On the right rear leg of a spraying multirotor (right as seen from its front), this part carries a boom with an atomizer at its far end. The leg is a 10 mm tube and the boom a 12 mm tube with a 10 mm bore. The boom's axis passes 13 mm in front of the leg's and points outward, 3.5 degrees below square to the leg, whose upper end leans inward. A 6 mm hose and two thin leads enter the boom from its inner end. Boom and head weigh about 0.2 kg, centred 0.4 m out, so 1 g in any direction asks 0.8 N m of grip. The boom has to come off for transport while the part stays on the leg. It gets wet with spray. 200 a year.

Two tubes that cross 13 mm apart need two separate grips, so that the boom can be freed without losing the setting on the leg. I mill one 6061-T6 block, 18 by 40 by 18 mm, with a slit and an M3 pinch screw at each end.

The 3.5 degrees are bored into the block, so nobody has to set the boom's angle by eye. Between the two bores 2 mm of metal remains. Jaws this thick hardly close under an M3 screw, so both bores are reamed only 0.03 mm over their tubes; with a looser fit the screw would spend its force on bending the jaws.

The boom's seat ends at a shoulder 7 mm past the leg's centre plane, which sets its reach each time it goes back. Behind the shoulder a 10.5 mm hole runs on through the block for hose and leads.

The part in build123d (millimetres):

```python
"""Right boom clamp. Cross clamp of leg and boom; side 1 is the right one."""

import math
from build123d import *

UP = (Align.CENTER, Align.CENTER, Align.MIN)
DOWN = (Align.CENTER, Align.CENTER, Align.MAX)
M3_HOLE = 3.2
SLIT = 1
LEG_D = 10
LEG_SPLAY = 15
BOOM_D = 12
BOOM_RISE = 11.5
BOOM_OFFSET = 13  # in front of the rear leg
BOOM_STUB = 7  # to the shoulder in its clamp
BOOM_SHOULDER_D = 10.5
BOOM_CLAMP_PLAY = 0.03  # both bores are reamed, so that the pinch screws close the stiff jaws
BOOM_CLAMP = 18
BOOM_CLAMP_REAR = 13
BOOM_CLAMP_FRONT = 27
LEG_PINCH_Y = 9
BOOM_PINCH_Y = -23


def sin(degrees):
    return math.sin(math.radians(degrees))


def cos(degrees):
    return math.cos(math.radians(degrees))


def tan(degrees):
    return math.tan(math.radians(degrees))


def facing(at, z_dir, x_dir=None):
    """The place at a point whose z axis points the given way."""
    return Plane(origin=Vector(at), z_dir=z_dir, x_dir=x_dir).location


def turned(profile):
    """A round piece about z from its half section of (radius, z)."""
    with BuildPart() as piece:
        with BuildSketch(Plane.XZ):
            Polygon(*profile, align=None)
        revolve(axis=Axis.Z)
    return piece.part


def drilled(at, along, d, depth, tap=0, tap_depth=0, sink=0):
    """What a 118 degree drill takes away, and the tap or the countersink after it."""
    mouth = [(tap / 2, 0), (tap / 2, tap_depth), (d / 2, tap_depth)] if tap else [(sink / 2, 0), (d / 2, (sink - d) / 2)] if sink else [(d / 2, 0)]
    return turned([(0, 0), *mouth, (d / 2, depth), (0, depth + d / 2 / tan(59))]).moved(facing(at, along))


def boom_clamp_bores(side):
    """Mouth, way, diameter, depth and countersink of the leg's bore along z, the hose's way and the boom's seat."""
    skew, half, leg, boom = LEG_SPLAY - BOOM_RISE, BOOM_CLAMP / 2, LEG_D + BOOM_CLAMP_PLAY, BOOM_D + BOOM_CLAMP_PLAY
    out = Vector(side * cos(skew), 0, -sin(skew))
    mouth = out * (half + 0.5) + (0, -BOOM_OFFSET, 0)
    return [(Vector(0, 0, half), Vector(0, 0, -1), leg, BOOM_CLAMP + 2, leg + 1), (mouth, -out, BOOM_SHOULDER_D, BOOM_CLAMP + 3, 0), (mouth, -out, boom, half + 0.5 + BOOM_STUB, boom + 2.4)]


side = 1

with BuildPart() as clamp:
    with Locations((0, (BOOM_CLAMP_REAR - BOOM_CLAMP_FRONT) / 2)):
        Box(BOOM_CLAMP, BOOM_CLAMP_REAR + BOOM_CLAMP_FRONT, BOOM_CLAMP)
    for *bore, sink in boom_clamp_bores(side):
        add(drilled(*bore, sink=sink), mode=Mode.SUBTRACT)
    with Locations((0, BOOM_CLAMP_REAR)):
        Box(SLIT, 2 * BOOM_CLAMP_REAR, BOOM_CLAMP, mode=Mode.SUBTRACT)
    with Locations((0, -BOOM_CLAMP_FRONT)):
        Box(BOOM_CLAMP, 2 * (BOOM_CLAMP_FRONT - BOOM_OFFSET), SLIT, mode=Mode.SUBTRACT)
    with Locations(facing((0, LEG_PINCH_Y, 0), (1, 0, 0)), (0, BOOM_PINCH_Y, 0)):
        Cylinder(M3_HOLE / 2, BOOM_CLAMP / 2, align=UP, mode=Mode.SUBTRACT)
        Cylinder(1.5, BOOM_CLAMP / 2, align=DOWN, mode=Mode.SUBTRACT)

result = clamp.part
```
